- Holds the outer ring of a motor shaft's ball bearing in its plate. The gear pushes the shaft along its axis with up to 0.53 kN, either way. A spring washer on the shaft's other bearing adds a steady 90 N toward the retainer.
- Bearing: 40 × 52 × 7. It stands 0.2 mm proud of the plate's floor.
- Fixing points: four M3 threads in the floor on a 62 mm circle.
- A rotor hub turns inside at 2,020 rpm: 46.5 mm across up to 6.3 mm above the floor, and 76 mm across from there on. Screw heads must stay below it.
- Only the outer ring may be touched.
- Motor coils lie outside 45 mm radius.
- 1,200 a year; dry.

A flat ring does this job. It is laser cut from 2 mm DC01 sheet, with no machining.

The 49 mm bore laps the bearing's outer ring by 1.5 mm and clears the turning hub by 1.25 mm. The outside is 71 mm, which leaves 2.8 mm of steel beyond the four 3.4 mm holes.

Because the bearing stands proud, the ring meets it before the floor. Tightening the screws bends it toward the floor, and that keeps the bearing pressed against its shoulder. If it met the floor first, the bearing could shift with each change of thrust.

Gear and washer together push on the ring with up to 0.62 kN, so each screw's share is about 155 N. Even trebled by the ring's leverage, that is little for an M3. With 3 mm heads the stack ends 5.2 mm above the floor, 1.1 mm under the wide part of the hub.

CAD program (CadQuery, mm):

```python
"""Bearing retainer. z = 0 is its face on the bearing, 0.2 mm above the plate's floor."""

import cadquery as cq

CLEAR = {3: 3.4, 4: 4.5, 5: 5.5}  # clearance holes
SHOULDER_D = 49
RETAINER_D, RETAINER_T, RETAINER_PCD = 71, 2, 62

retainer = (
    cq.Workplane("XY")
    .circle(RETAINER_D / 2)
    .circle(SHOULDER_D / 2)
    .extrude(RETAINER_T)
    .faces(">Z")
    .workplane(origin=(0, 0, RETAINER_T))
    .polarArray(RETAINER_PCD / 2, 45, 360, 4)
    .hole(CLEAR[3])
)

result = retainer
```
